Solvent has to reach the temperature of a heated aluminium bench before it enters a refractometer cell. It flows in a steel capillary 1.6 mm across, which must make at least one full turn round a body in close contact with the bench. Design that body.

It stands on the bench's floor over a tapped M3 hole, our datum. Optic posts leave a free radius of 17 mm round the hole. A light beam passes above, so nothing may rise more than 15.5 mm from the floor, a 3 mm screw head included. The capillary's centreline mustn't be bent tighter than 12 mm radius.

The bench runs at 30 to 55 °C. Build rate: 150 a year.

This is a heat path with a groove round it. Aluminium 6061 carries heat well from the floor to the capillary, and the round shape turns from bar in two set-ups.

The drum is 24 mm across, which puts the capillary's centreline at 12.8 mm radius, just over the permitted bend. Rims 30 mm across keep the turns on the drum and stay 2 mm inside the free radius.

The spool is 12 mm high. With the screw head it reaches 15 mm and stays below the beam. Two 2 mm rims leave a groove 8 mm wide, enough for four turns with some play, so the coil can grow if one turn proves too short.

A 3.4 mm hole passes the M3 screw, which presses the whole lower face on the bench.

The part in CadQuery (millimetres):

```python
"""Exchanger spool."""

import cadquery as cq

CLEAR = {2.5: 2.9, 3: 3.4, 4: 4.5}
SPOOL = (30, 24, 12)


def turned(*profile):
    """Revolves a closed profile of (diameter, z) about z."""
    return (
        cq.Workplane("XZ")
        .polyline([(d / 2, z) for d, z in profile])
        .close()
        .revolve(360, (0, 0), (0, 1))
    )


def make_exchanger_spool():
    rim, drum, height = SPOOL
    return turned((CLEAR[3], 0), (rim, 0), (rim, 2), (drum, 2), (drum, height - 2), (rim, height - 2), (rim, height), (CLEAR[3], height))


result = make_exchanger_spool()
```
